The rear leg of a folding wheelchair is a hollow casting, open towards the middle of the chair, with leads and a plug inside. Something has to close it that a mechanic can take off quickly. One design should serve both legs: 6,000 a year.

Coordinates: a forward across the leg, b up along it, from the wheel's axis, in mm.
- The leg's open face is flat, with a rim 2.5 mm wide. Its rear edge runs from (-57, 39) to (-58.5, 162); its front edge runs from (38.3, 39) to (15, 169).
- M4 threads in the leg at (-20, 72) and (-20, 134).
- The plug hangs on the cover by a push-in stem for a 4 mm hole, at (-33, 132).
- Below b = 36 lies the battery's bay. From b = 173 up, leads come out inwards, and a lock plate begins at b = 186.
- Splashes, and bags that rub past.

Nothing here carries load, so a flat sheet is enough: 1.5 mm of 5052 aluminium, laser-cut, deburred and powder-coated. A flat piece with plain holes has no hand, so the same cover is turned over for the other leg. It needs no die either.

Its outline follows the leg about 1 to 2 mm inside the edges, starts at b = 39, above the battery's bay, and slopes at the top. The slope keeps it below the place where the leads come out, while its front corner still reaches up to about b = 184. The lower front corner lies at a = 37, where the sheet laps the leg's rim by 1.2 mm. At a = 36 it would lap by only 0.2 mm, less than the 0.25 mm that it can shift on its screws, and a bag could push the edge into the leg.

Two 4.5 mm holes take the M4 screws. The third hole, 4 mm, holds the plug's stem, so the plug comes out with the cover and can be parted in the hand.

CAD program (build123d, mm):

```python
"""Leg cover, drawn in the chair's side view: X forward and Y up from the ground under the rear wheel's axis, which lies at (0, 152.5).

channel() turns a and b, measured from that axis, into X and Y.
"""

import math
from build123d import *

def polar(r, angle, about=(0, 0)):
    return about[0] + r * math.cos(math.radians(angle)), about[1] + r * math.sin(math.radians(angle))


def local(origin, angle, u, v=0):
    """The point that lies u along and v to the left of a line through origin."""
    return polar(v, angle + 90, polar(u, angle, origin))


DRAFT = 1.5
LINK_T = 6  # where holes() ends unless told
CLIP_HOLE = 4
WHEEL_R = 152.5
REAR_AXLE = (0, WHEEL_R)
LEG_ANGLE = 62


def channel(a, b):
    return local(REAR_AXLE, LEG_ANGLE - 90, a, b)


COVER_SCREWS = [channel(-20, 72), channel(-20, 134)]
ARM_PLUG = (-33, 132)
CUT = Mode.SUBTRACT


def outline(points, inset=0.0, z=0.0):
    """A closed wire of lines and tangent arcs through points, anticlockwise, moved in by inset."""
    lines = []
    for a, b in zip(points, points[1:] + points[:1]):
        ra, rb = (p[2] if len(p) > 3 else 0 for p in (a, b))
        span = Vector(b[0] - a[0], b[1] - a[1])
        way = span.normalized().rotate(Axis.Z, -math.degrees(math.asin((rb - ra) / span.length)))
        left = Vector(-way.Y, way.X)
        lines.append((Vector(a[0], a[1], z) + left * (inset - ra), way, left))
    corners = []
    for p, (p0, way0, left0), (p1, way1, left1) in zip(points, lines[-1:] + lines, lines):
        turn = math.atan2(way0.cross(way1).Z, way0.dot(way1))
        if len(p) > 3:
            r, centre = p[2] - inset, Vector(p[0], p[1], z)
            turn = turn % math.tau if r > 0 else -(-turn % math.tau)
        elif not (p[2] or inset):
            r, centre = 0, Vector(p[0], p[1], z)
        else:
            r = math.copysign(max(p[2] - inset * math.copysign(1, turn), 0.4), turn) if p[2] else 0
            centre = p0 + left0 * r + way0 * ((p1 + left1 * r - p0 - left0 * r).dot(left1) / way0.dot(left1))
        corners.append([centre - side * r for side in (left0, left0.rotate(Axis.Z, math.degrees(turn) / 2), left1)])
    edges = []
    for arc, following, (_, way, _) in zip(corners, corners[1:] + corners[:1], lines):
        assert (following[0] - arc[2]).dot(way) > 0, f"radii too large near {arc[2]}"
        if (arc[2] - arc[0]).length > 1e-6:
            edges.append(Edge.make_three_point_arc(*arc))
        edges.append(Edge.make_line(arc[2], following[0]))
    return Wire(edges)


def slab(points, z0, z1, inset=0.0, edge=0.0, draft=DRAFT):
    """The outline drawn from z0 to z1, narrowing by the draft, with the edge at z1 rounded."""
    lean = abs(z1 - z0) * math.tan(math.radians(draft))
    if not draft:
        solid = Solid.extrude(Face(outline(points, inset, z0)), (0, 0, z1 - z0))
    else:
        solid = Solid.make_loft([outline(points, inset, z0), outline(points, inset + lean, z1)], ruled=True)
    return solid.fillet(edge, solid.edges().filter_by_position(Axis.Z, z1 - 0.01, z1 + 0.01)) if edge else solid


def plate(points, thickness, z0=0.0):
    return slab(points, z0, z0 + thickness, draft=0)


def turned(profile, at=(0, 0), angle=360):
    """A profile of (radius, z) or (radius, z, corner radius) turned about the upright through at."""
    wire = outline([(*p, 0)[:3] for p in profile]).moved(Location(Plane.XZ))
    return Solid.revolve(Face(wire), angle, Axis.Z).moved(Pos(*at))


def peg(at, d, z0, z1, draft=DRAFT):
    """A boss or core pin, d across at z0, narrowing toward z1."""
    return turned([(0, z0), (d / 2, z0), (d / 2 - abs(z1 - z0) * math.tan(math.radians(draft)), z1), (0, z1)], at)


def rod(at, d, z0, z1):
    return peg(at, d, z0, z1, 0)


def holes(points, d, z0=0, z1=LINK_T):
    add([rod(at, d, z0, z1) for at in points], mode=CUT)


with BuildPart() as cover:
    add(plate([(*channel(-56, 39), 4), (*channel(37, 39), 4), (91, 295, 100), (96, 310, 4), (26, 322, 4)], 1.5))  # its front edge laps the leg's rim by over 1
    holes(COVER_SCREWS, 4.5, 0, 1.5)
    holes([channel(*ARM_PLUG)], CLIP_HOLE, 0, 1.5)

result = cover.part
```
